Wire cages keep ropes away from the two rotors of a facade robot. Each cage is carried by two members, one on a post and one on a rail. One part should serve all four places.

Heights are from its middle, sideways sizes from its bolt line:
- Post: M5 bolts at ±245 and ±270 mm. Heads of other bolts, 9.5 mm across, stand on the post at ±175 mm.
- Rail: M5 bolts at ±245 mm.
- Nine round 2.5 mm stainless ribs, at 50 mm pitch from −200 to +200. They lie on one face, from 5 mm inboard to past the outer edge.
- Stainless bows of 3 mm square wire end 9 mm outboard, at ±257, ±285 and ±315 mm, and butt against the part.
- The part lies flat on its post or rail. The post ends at ±300 mm, the rail at ±305 mm.
- Low mass. Rain and cleaning water. 160 a year.

Ribs and bows are stainless wire, so the part is 304 too, and welds to them without a change of metal. It is cut by laser from 3 mm sheet, the thickness of the bows, which can then butt against its edge flush on both faces.

It is 18 mm wide: the edge lies 9 mm from the bolt line, where the bows end, and the other side is the same so that one part fits left and right. At 638 mm long it reaches 4 mm past the outer bows' axes.

Post or rail backs it up to ±300 or ±305 mm, so much of the middle can go. Ten slots, 10 mm wide, leave 4 mm of metal on each side and take out about 79 g. The end slots run on to ±312 mm, past the backing. There the metal on both sides has a section modulus of 2 × 4 × 3.04² / 6 = 12.3 mm³, against 3³ / 6 = 4.5 mm³ for the bow's wire, so the wire bends first. Between ±150 mm they stop 6 mm short of each rib, so every rib crosses a solid land for its weld. Holes of 11 mm at ±175 clear the bolt heads on the post, and do no harm on the rail.

The part in build123d (millimetres):

```python
"""Cage strip."""

from build123d import *

SHEET = 3.04
CLEAR = {3: 3.4, 3.5: 3.9, 4: 4.5, 4.2: 4.6, 5: 5.5, 6: 6.6, 8: 9, 12: 13}
CROSS_U = 175
HANDLE_HOLES = (245, 270)
STRIP_W = 18
STRIP_L = 638
STRIP_RELIEF = 11
STRIP_SLOT, STRIP_SLOTS = 10, [(25, 38), (75, 38), (125, 38), (220, 30), (296, 32)]  # width; u, length
UP = (Align.CENTER, Align.CENTER, Align.MIN)
CUT = Mode.SUBTRACT


def rod(d, z0, z1, mode=Mode.ADD):
    with Locations((0, 0, min(z0, z1))):
        Cylinder(d / 2, abs(z1 - z0), align=UP, mode=mode)


def holes(points, d, z0=-80, z1=80):
    with Locations(*points):
        rod(d, z0, z1, CUT)


with BuildPart() as strip:
    with BuildSketch():
        RectangleRounded(STRIP_W, STRIP_L, 2)
    extrude(amount=SHEET)
    holes([(0, s * u) for s in (-1, 1) for u in HANDLE_HOLES], CLEAR[5])
    with BuildSketch():
        for u, length in STRIP_SLOTS:
            with Locations((0, -u), (0, u)):
                SlotOverall(length, STRIP_SLOT, rotation=90)
    extrude(amount=SHEET, mode=CUT)
    holes([(0, -CROSS_U), (0, CROSS_U)], STRIP_RELIEF)  # room for the frame bolts' heads

result = strip.part
```
